A circuit breaker closes by a spring that drives a shaft through a crank. The crank must also serve as flywheel, to limit the shaft's speed and return surplus energy to the spring. Positions are from the shaft's axis, angles from the forward horizontal with the spring discharged.

- Shaft end: 22 mm spigot.
- Crank pin: 42CrMo4, 15 mm spigot, 22 mm out at 98°. The spring pushes it with up to 2,440 N.
- Inertia: at least 0.0024 kg m², at an estimated 125 rad/s.
- Axial room: 13.5 mm between the shim on the bearing and the spring's side. The spring's centre line is 25 mm further out.
- The front cover is 70 mm from the axis.
- Three M6 bolts of the bearing housing behind, 11.5 mm across corners, go in past the fitted crank: 38 mm out at 55°, 125° and 270°.
- A 5 mm spring post does too: 57 mm out at 20°.
- 2,000 a year; 10,000 closings.

Crank and flywheel share one disc, because there is only 13.5 mm of axial room. It is 12 mm thick and leaves 1.5 mm to the spring. At 130 mm across, it clears the cover by 5 mm.

Less its holes, the disc has about 0.0025 kg m². At 125 rad/s it holds 0.5 x 0.0025 x 125² = 20 J, which a plain arm could not take up.

The spring's line lies 26.5 mm beyond the disc's outer face, so its force tips the crank pin with 2,440 N x 26.5 mm = 65 N m. Pin and shaft therefore sit through the full 12 mm and are welded in. S355 suits the weld and the load. The pin's 42CrMo4 hardens and can crack beside a cold weld, so pin and disc must be preheated to about 250 °C and cooled slowly.

Once welded, the disc can't come off to reach the bearing housing. Three 14 mm holes let the bolts through, with about 1 mm round their heads. A 10 mm wide notch, open to the rim, does the same for the spring post. The laser cuts the whole outline; the two seats are then reamed, and the finished piece is oiled.

The part in build123d (millimetres):

```python
"""Spring crank."""

import math
from functools import cache
from build123d import *

def polar(centre, radius, angle):
    return Vector(centre) + Vector(radius, 0).rotate(Axis.Z, angle)


def heading(start, end):
    return math.degrees(math.atan2(end.Y - start.Y, end.X - start.X))


ZERO = Vector(0, 0)
CRANK_T = 12
HOUSING_BOLTS = [polar(ZERO, 38, a) for a in (55, 125, 270)]  # none lies behind the housing, so a spanner reaches each from the front
CHARGE = Vector(240, 263)
ANCHOR = Vector(275, 26)
THROW = 22
STRUT_ANGLE = heading(ANCHOR, CHARGE)
CRANK_PIN = polar(CHARGE, THROW, STRUT_ANGLE)
FLYWHEEL_D = 130
FLYWHEEL_BORE = 22
FLYWHEEL_HOLE = 14
CRANK_SPIGOT = 15
HAND_ANGLE = 20
HAND_POST_R = 57
HAND_POST = polar(CHARGE, HAND_POST_R, HAND_ANGLE)
POST_D = 5


def taper(start, r0, end, r1):
    """Two round ends and the tangents between them."""
    start, end = Vector(start), Vector(end)
    way, flank = heading(start, end), math.degrees(math.acos((r0 - r1) / (end - start).length))
    with BuildSketch() as sketch:
        with BuildLine():
            first = ThreePointArc(*(polar(start, r0, way + a) for a in (flank, 180, -flank)))
            second = ThreePointArc(*(polar(end, r1, way + a) for a in (-flank, 0, flank)))
            Line(first @ 1, second @ 0)
            Line(second @ 1, first @ 0)
        make_face()
    return sketch.sketch


@cache
def make_spring_crank():
    """A flywheel too: it keeps the shaft under 125 rad/s, and gives what a closing leaves back to the spring, so the one-way bearing behind it holds the shaft 60 to 85 degrees into the next charge.

    The bearing housing's bolts and the spring post go in through its holes and its notch."""
    with BuildPart() as crank:
        with BuildSketch():
            Circle(FLYWHEEL_D / 2)
            for diameter, places in ((FLYWHEEL_BORE, [ZERO]), (CRANK_SPIGOT, [CRANK_PIN - CHARGE]), (FLYWHEEL_HOLE, HOUSING_BOLTS)):
                with Locations(*places):
                    Circle(diameter / 2, mode=Mode.SUBTRACT)
            add(taper(HAND_POST - CHARGE, POST_D, polar(ZERO, FLYWHEEL_D, HAND_ANGLE), POST_D), mode=Mode.SUBTRACT)
        extrude(amount=CRANK_T)
    return crank.part


result = make_spring_crank()
```
